Each fingertip's electronics ride in a small box on the gripper's cover. Datum: the cover's flat face at Z 0, midway between the two fixing threads; X along the box, Z outward; millimetres.

- Cover: M3 threads at X 0, Y ±7.
- Controller board: X −21.7 to 41.3, 25.4 wide, 1.6 thick, underside at Z 11.8. A plug lies under it; keep its middle free. Its USB socket faces +X at Y −5.5, Z 14.7, for a plug whose grip, 10.6 × 7, stays outside the box, from X 43.7.
- Adapter board: X −43 to −25, 27.4 wide, underside at Z 12.8. A socket hangs 4.8 below its middle, and a lead runs from it to the controller. The fingertip's flat cable, 11 wide, comes in over the −X end wall to a socket on the adapter's top, at Z 15 to 16.3.
- Lid: underside at Z 17.4. M2.5 screws at X −39.5, Y ±11.3 pass through the adapter; hooks at the +X end reach 0.8 into the wall at Y ±11.8 to 13.8, Z 14.2 to 15.6. Posts round the screws bear on the adapter at Z 14.4; the hooks' stems and two pins at X −18.7, Y ±11 hold the controller down at Z 13.4.
- Light handling, room air.
- Six a year.

This is a light tray for two boards, so PLA printed on its floor does the job, with 2 mm walls. I let the boards set the size: 87 × 32 mm outside, 17.4 mm high.

Nothing inside needs a screw of its own. The controller rests on two corner seats and a block by its socket, and small ribs guide its sides with 0.2 mm of play. The adapter lies on two corner posts, which hold the inserts for the lid's screws, so the same screws clamp lid and adapter. Both boards drop in from above. The space between the seats stays open for the lead that runs under the controller.

The USB opening is 11.4 mm wide and runs up to the rim: it needs no bridge in the print, and the board can go in straight. Two pockets, 1 mm deep in the end wall, take the lid's hooks, which saves two screws at the end where the board leaves no room.

The model, in FreeCAD:

```python
"""Side box."""

import FreeCAD as App
import Part
from FreeCAD import Vector

SIDES = (-1, 1)
CLEAR = {2: 2.4, 2.5: 2.9, 3: 3.4}  # clearance holes
INSERT_HOLE_L = 5.5
PCB_T = 1.6
WALL = 2
BOX_L = 87
BOX_W = 32
BOX_H = 17.4
BOX_BOLT_Y = 7
LID_SCREW_X = -39.5
LID_SCREW_Y = 11.3
MODULE_X, MODULE_W, MODULE_Z, MODULE_USB_Y = (-21.7, 41.3), 25.4, 11.8, -5.5
MODULE_SEAT_Y = 9.5  # the lead passes between the module's inner seats
ADAPTER_W = 27.4
ADAPTER_Z = 12.8
USB_SOCKET = (5.5, 7.5, 2.6)
UP, DOWN = Vector(0, 0, 1), Vector(0, 0, -1)


def both(v):
    return (-v, v)


def block(xs, ys, zs):
    size = [abs(b - a) for a, b in (xs, ys, zs)]
    return Part.makeBox(*size, Vector(min(xs), min(ys), min(zs)))


def rod(d, start, way, length):
    return Part.makeCylinder(d / 2, length, Vector(*start), way)


def insert_hole(m, start, way, length=INSERT_HOLE_L):
    return rod(m + 1, start, way, length)


end, side, inner = BOX_L / 2, BOX_W / 2, BOX_W / 2 - WALL
usb_z = MODULE_Z + PCB_T + USB_SOCKET[2] / 2
box = block(both(end), both(side), (0, BOX_H))
box = box.cut(block(both(end - WALL), both(inner), (WALL, BOX_H)))
adds = []
cuts = [block((-end, WALL - end), both(ADAPTER_W / 2 + 0.3), (ADAPTER_Z, BOX_H))]  # the adapter's edge lies on the end wall
for s in SIDES:
    adds.append(block((-end, LID_SCREW_X + 3.5), (s * (LID_SCREW_Y - 3.5), s * inner), (0, ADAPTER_Z)))
    cuts.append(insert_hole(2.5, (LID_SCREW_X, s * LID_SCREW_Y, ADAPTER_Z), DOWN))
    cuts.append(rod(CLEAR[3], (0, s * BOX_BOLT_Y, 0), UP, WALL))
    for x in (MODULE_X[0] + 3, MODULE_X[1] - 10):  # side guides of the module
        adds.append(block((x - 1, x + 1), (s * (MODULE_W / 2 + 0.2), s * inner), (WALL, MODULE_Z + PCB_T)))
    cuts.append(block((end - WALL, end - 1), (s * (inner - 2.4), s * inner), (BOX_H - 3.4, BOX_H - 1.6)))  # pockets for the lid's hooks
    # seats of the module
    adds.append(block((MODULE_X[0] - 2, MODULE_X[0] + 4), (s * MODULE_SEAT_Y, s * inner), (WALL, MODULE_Z)))
    adds.append(block((MODULE_X[0] - 2, MODULE_X[0] - 0.2), (s * MODULE_SEAT_Y, s * inner), (WALL, MODULE_Z + PCB_T)))
adds.append(block((MODULE_X[1] - 3, end - WALL), both(8), (WALL, MODULE_Z)))
cuts.append(block((end - WALL, end), (MODULE_USB_Y - 5.7, MODULE_USB_Y + 5.7), (usb_z - 3.9, BOX_H)))

result = box.fuse(adds).cut(cuts).removeSplitter()
Part.show(result)
```
